Fixed upright of a telescopic lift. Datum: its axis and lower end; z up.

- Inside moves a 98 mm slider with 10 mm guide shafts at y = ±53. Its top cap reaches x = -59.5, and y = ±56 at the shafts. Its rack and the rack's seat reach x = 59, at y from -30 to 12, and its hose duct the corner x = 46, y = -51.5. Toward the three other corners the cap reaches 61 mm from the axis.
- Four 35 mm rollers run on the shafts from outside, centred at y = ±73.7, z = 41 and 511. Their blocks sit on faces at y = ±65.
- Two gussets hold the same faces from z = 924 up. A plate closes the room at z = 1,199.
- A 90 mm idler gear enters from the right: centre x = 100, z = 159, y from -30 to -11. Its bracket sits on the face x = 65, y above 0.
- A fitter must reach a coupling inside, z = 70 to 170, from the front.
- A stop block sits inside on the left wall, y = ±25, z = 445 to 520, held by three M8 screws from outside. It ends the down stroke, and holds the slider if its rod parts. Two rubber buffers with M5 studs under the lower end, x = -38, y = ±59.5, end the up stroke.
- Cable clamps with one M4 screw each: three on the left face, y = 10, z = 299, 539 and 749; two on the rear face, x = 26, z = 399 and 739.
- Loads in a hard stop: 2.9 kN on a lower roller, 2.1 kN on an upper one, along y. Gear force at its peak 2.3 kN vertical, 0.83 kN outward.
- 60 a year.

Gear and coupling both need a way in, so the section cannot stay closed. An extrusion puts metal where the opening weakens it, at no machining cost along 1,149 mm.

The window takes out the front right corner from the lower end to z = 722. What remains is a C that the rollers try to spread. Its back is the left wall, 20 mm thick, which ties front to rear. The three whole slanted walls are 12.7 mm thick.

Front and rear walls are 11 mm, enough for M8 threads and dowels. Tapered channels thin them to 5 mm only where the guide shafts pass. Two slots of 20 x 44 mm let the rear rollers through; the front ones use the window.

After sawing, windows and holes are milled, and the dowel holes reamed. The gussets get two 10 mm dowels each near the top, because screws alone could slip under the tilting moment. Spreading under load is to be measured. Whether the left wall and the three M8 screws hold the stop block when the fully loaded slider falls on it is not worked out, and needs a drop test.

The part in CadQuery (millimetres):

```python
"""Column."""

import cadquery as cq

BUFFER_H = 20
COLUMN_HALF, COLUMN_FLAT, COLUMN_WALL, COLUMN_PAD = 65, 41, 5, 11
SPINE_X, SPINE_T = -81, 20  # the thick left wall ties the front rollers to the rear ones
INNER_FLAT = 34  # three thick slanted walls keep the open column from spreading at rollers and rack
CHANNEL_MOUTH, CHANNEL_FLOOR = 16, 3  # half widths of the channels that clear the guide shafts
COLUMN_Z, COLUMN_TOP, WINDOW_TOP = 731, 1880, 1453
GUSSET_SCREWS = [(x, z) for x in (-35, -23, 23, 35) for z in (1672, 1755)]
GUSSET_DOWELS = [(x, COLUMN_TOP - 20) for x in (-28, 28)]
GUSSET_DOWEL_D = 10
FLANGE_Z = 689
FOOT_T = 12
SLIDER_L = 1160
SLIDER_Z = FLANGE_Z + FOOT_T
ROLLER_Z = (772, 1242)
BLOCK_SCREWS, BLOCK_DOWELS = ([(-28, -z), (-28, z)] for z in (26, 12))
SIDE_LANE = 10
BACK_LANE = 26
SIDE_CLAMPS, BACK_CLAMPS = [(SIDE_LANE, z) for z in (1480, 1270, 1030)], [(BACK_LANE, z) for z in (1470, 1130)]
LIFT_BUFFERS = [(-38, -59.5), (-38, 59.5)]
STROKE = 600
STROKE_LEFT = 10
CATCH_H = 75
CATCH_SINK = 10
CATCH_SCREWS = [(0, 12.5 + 25 * k) for k in range(3)]
CATCH_Z = SLIDER_Z + SLIDER_L + STROKE_LEFT - STROKE - BUFFER_H - CATCH_H
BRACKET_SCREWS = [(28, z) for z in (782, 882, 935, 988)]
CLEARANCE = {3: 3.4, 4: 4.5, 5: 5.5, 6: 6.6, 8: 9, 10: 11, 12: 13.5}
COUNTERBORE = {5: 9.5, 6: 11, 8: 15, 10: 18}
COARSE = {3: 0.5, 4: 0.7, 5: 0.8, 6: 1, 8: 1.25, 10: 1.5, 12: 1.75, 16: 2}
TIGHT = 0.02
LEAD_IN = 0.5
EDGE_BREAK = 0.3  # on the sawn ends; the milled edges, drawn sharp, get the same


def above(level, points):
    """Points given by their height in the machine, from a piece's own foot."""
    return [(u, z - level) for u, z in points]


def swapped(points):
    return [(v, u) for u, v in points]


def drilled(part, face, points, diameter, depth):
    return part.copyWorkplane(face).pushPoints(points).hole(diameter, depth)


def reamed(part, face, points, diameter, depth):
    """Holes that fit, with a lead-in at the mouth."""
    return part.copyWorkplane(face).pushPoints(points).cskHole(diameter, diameter + 2 * LEAD_IN, 90, depth)


def tap_drill(size):
    return round(size - COARSE[size] + 0.01, 1)


def tapped(part, face, points, size, depth):
    """Blind threads, drilled three pitches deeper."""
    return part.copyWorkplane(face).pushPoints(points).cboreHole(tap_drill(size), size, depth, depth + 3 * COARSE[size])


COLUMN_WINDOW = above(COLUMN_Z, [(-10, COLUMN_Z - 25), (90, COLUMN_Z - 25), (90, WINDOW_TOP), (8, WINDOW_TOP), (8, ROLLER_Z[1] + 30), (-10, ROLLER_Z[1] + 30)])
ROLLER_WINDOWS = above(COLUMN_Z, [(0, z) for z in ROLLER_Z])

h, wall, pad, flat, spine = COLUMN_HALF, COLUMN_HALF - COLUMN_WALL, COLUMN_HALF - COLUMN_PAD, COLUMN_FLAT, SPINE_X + SPINE_T
outside = [(h, flat), (flat, h), (-flat, h), (SPINE_X, SPINE_X + h + flat)]
channel = [(CHANNEL_MOUTH, pad), (CHANNEL_FLOOR, wall), (-CHANNEL_FLOOR, wall), (-CHANNEL_MOUTH, pad)]
inside = [*channel, (-INNER_FLAT, pad), (spine, spine + pad + INNER_FLAT)]
right = [(45, -pad), (wall, 2 - flat), (wall, 17), (pad, 17), (pad, INNER_FLAT), (INNER_FLAT, pad)]

# the extruded tube
bore = (
    cq.Workplane("XY")
    .polyline([*right, *inside, *((x, -y) for x, y in reversed(inside))])
    .close()
    .extrude(COLUMN_TOP - COLUMN_Z)
    .edges("|Z")
    .filter(lambda e: e.Center().x < 40 or e.Center().y > 20)
    .fillet(3)
    .edges("|Z")
    .filter(lambda e: abs(e.Center().y - 17) < 0.01)
    .fillet(1)
)
part = (
    cq.Workplane("XY")
    .polyline(outside + [(x, -y) for x, y in reversed(outside)])
    .close()
    .extrude(COLUMN_TOP - COLUMN_Z)
    .edges("|Z")
    .fillet(3)
    .cut(bore)
    .faces("<Z or >Z")
    .edges()
    .chamfer(EDGE_BREAK)
)

# windows
column_window = (
    cq.Workplane("XZ")
    .polyline(COLUMN_WINDOW)
    .close()
    .extrude(h)
    .edges("|Y and (<X or >X or >Z)")
    .fillet(10)
    .edges(cq.selectors.NearestToPointSelector((8, -h / 2, ROLLER_Z[1] + 30 - COLUMN_Z)))
    .fillet(3)
)
roller_windows = (
    cq.Workplane("XZ", origin=(0, h, 0))
    .pushPoints(ROLLER_WINDOWS)
    .rect(20, 44)
    .extrude(COLUMN_PAD)
    .edges("|Y")
    .fillet(6.5)
)
part = part.cut(column_window).cut(roller_windows)

# gussets and roller blocks, front and back
for side in (-1, 1):
    face = cq.Workplane(cq.Plane((0, side * h, 0), (1, 0, 0), (0, side, 0)))

    def seats(level, points):
        """The face's own y runs down on the back and up on the front."""
        return [(x, -side * z) for x, z in above(level, points)]

    part = drilled(part, face, seats(COLUMN_Z, GUSSET_SCREWS), 5, COLUMN_PAD + 4)
    part = reamed(part, face, seats(COLUMN_Z, GUSSET_DOWELS), GUSSET_DOWEL_D - TIGHT, COLUMN_PAD)
    for level in ROLLER_Z:
        part = drilled(part, face, seats(COLUMN_Z - level, BLOCK_SCREWS), 8, COLUMN_PAD)
        part = reamed(part, face, seats(COLUMN_Z - level, BLOCK_DOWELS), 6 - TIGHT, COLUMN_PAD)

# bracket
part = drilled(part, cq.Workplane("YZ", origin=(h, 0, 0)), above(COLUMN_Z, BRACKET_SCREWS), 8, COLUMN_PAD)

# catch and clamps on the spine
spine_face = cq.Workplane("ZY", origin=(SPINE_X, 0, 0))
part = (
    part.copyWorkplane(spine_face)
    .pushPoints(swapped(above(COLUMN_Z - CATCH_Z, CATCH_SCREWS)))
    .cboreHole(CLEARANCE[8], COUNTERBORE[8], CATCH_SINK, SPINE_T)
    .faces("<X")
    .edges("%CIRCLE")
    .chamfer(LEAD_IN)
)
part = tapped(part, spine_face, swapped(above(COLUMN_Z, SIDE_CLAMPS)), 4, 8)

# clamps on the back, buffers under the foot
part = drilled(part, cq.Workplane("ZX", origin=(0, h, 0)), swapped(above(COLUMN_Z, BACK_CLAMPS)), 4, COLUMN_PAD)
part = tapped(part, cq.Workplane("YX"), swapped(LIFT_BUFFERS), 5, 12)

result = part
```
